This part joins a mower's blade disc to its motor. The motor's shaft points down and is 12 mm across and 30 mm long below a 15 mm shoulder, with a 4 × 4 × 20 mm key and an M5 thread in its end, for a screw with a large washer, 15 mm across. It turns at 3000 rpm and gives 1.8 N m at most.

Heights count down from the shoulder. A fixed plate with a 30 mm hole surrounds the shaft down to 2 mm. The plastic disc has a 41.2 mm bore and is 3.5 mm thick there; its upper face must lie at 36 mm, held by four M4 screws from below on a 50 mm circle. A thin cover with an 18 mm hole in its middle seats at 45 mm from below, with four M4 screws on a 33 mm circle. Wet grass reaches all of it. We need 2,400 a year.

Every face that matters here is round and must run true at 3000 rpm, so the part is turned. Aluminium 6061-T6 keeps the spinning mass low and stands wet grass. Peak torque puts 1.8 / 0.006 = 300 N on the key, about 12 MPa on the keyway's side, which aluminium bears easily.

The neck is 27 mm across and passes the fixed plate's hole with 1.5 mm to spare. Below it a flange of 62 mm, 9 mm thick, gives the disc its seat and takes its four M4 threads. A 41 mm spigot centres the disc, so the screws only clamp.

The reamed bore ends half a millimetre beyond the shaft. The M5 screw and its washer therefore pull the hub against the shoulder, not against the shaft's end. They sit in a 20 mm recess, within reach through the cover's hole. The cover's own four threads are 10 mm deep in the lower face.

CAD program (CadQuery, mm):

```python
"""Disc hub, with z upward: the shoulder of the motor's shaft lies on z = 48, so 45 mm below it is z = 3."""

import math
import cadquery as cq

DISC_HUB_Z = 12
DISC_SCREW_R = 25
COVER_HOLE_R = 16.5
WING_Z = 46

PITCH = {3: 0.5, 4: 0.7, 5: 0.8, 6: 1, 8: 1.25, 10: 1.5, 12: 1.75}


def tapped(d, depth):
    """A blind tapped hole upward from the origin: the thread at its major diameter, and the drill's run-out."""
    r, end = (d - PITCH[d]) / 2, depth + 3 * PITCH[d]
    tip = end + r / math.tan(math.radians(59))
    return (
        cq.Workplane("XZ")
        .polyline([(0, 0), (d / 2, 0), (d / 2, depth), (r, depth), (r, end), (0, tip)])
        .close()
        .revolve(360, (0, 0, 0), (0, 1, 0))
        .val()
    )


SPINDLE_END = 18
HUB_TOP = WING_Z + 2
FLANGE_TOP = DISC_HUB_Z + 9
BORE_STEP = SPINDLE_END - 0.5
DISC_KEYWAY = (4.04, 7.8)
COVER_THREAD = 10

# Turned body, as (radius, z)
profile = [
    (41 / 2, 3),
    (41 / 2, DISC_HUB_Z),
    (62 / 2, DISC_HUB_Z),
    (62 / 2, FLANGE_TOP),
    (27 / 2, FLANGE_TOP),
    (27 / 2, HUB_TOP),
    (12.02 / 2, HUB_TOP),
    (12.02 / 2, BORE_STEP),
    (20 / 2, BORE_STEP),
    (20 / 2, 3),
]
inner_corners = [(41 / 2, DISC_HUB_Z), (27 / 2, FLANGE_TOP), (20 / 2, BORE_STEP)]

hub = cq.Workplane("XZ").polyline(profile).close().revolve(360, (0, 0, 0), (0, 1, 0))

# Projecting edges broken, those of the bore too
hub = (
    hub.edges("%CIRCLE")
    .filter(lambda e: (round(e.radius(), 3), round(e.Center().z, 3)) not in inner_corners)
    .chamfer(0.5)
)

# Keyway
width, reach = DISC_KEYWAY
hub = hub.cut(
    cq.Workplane("XY", origin=(0, 0, 3)).box(reach, width, HUB_TOP - 3, centered=(False, True, False))
)

# Disc screws through the flange
hub = hub.cut(
    cq.Workplane("XY", origin=(0, 0, DISC_HUB_Z))
    .polarArray(DISC_SCREW_R, 45, 360, 4)
    .circle(4 / 2)
    .extrude(FLANGE_TOP - DISC_HUB_Z)
)

# Tapped holes for the cover's screws
cover_hole = tapped(4, COVER_THREAD)
for x, y in [(COVER_HOLE_R, 0), (0, COVER_HOLE_R), (-COVER_HOLE_R, 0), (0, -COVER_HOLE_R)]:
    hub = hub.cut(cq.Workplane(obj=cover_hole.translate(cq.Vector(x, y, 3))))

result = hub
```
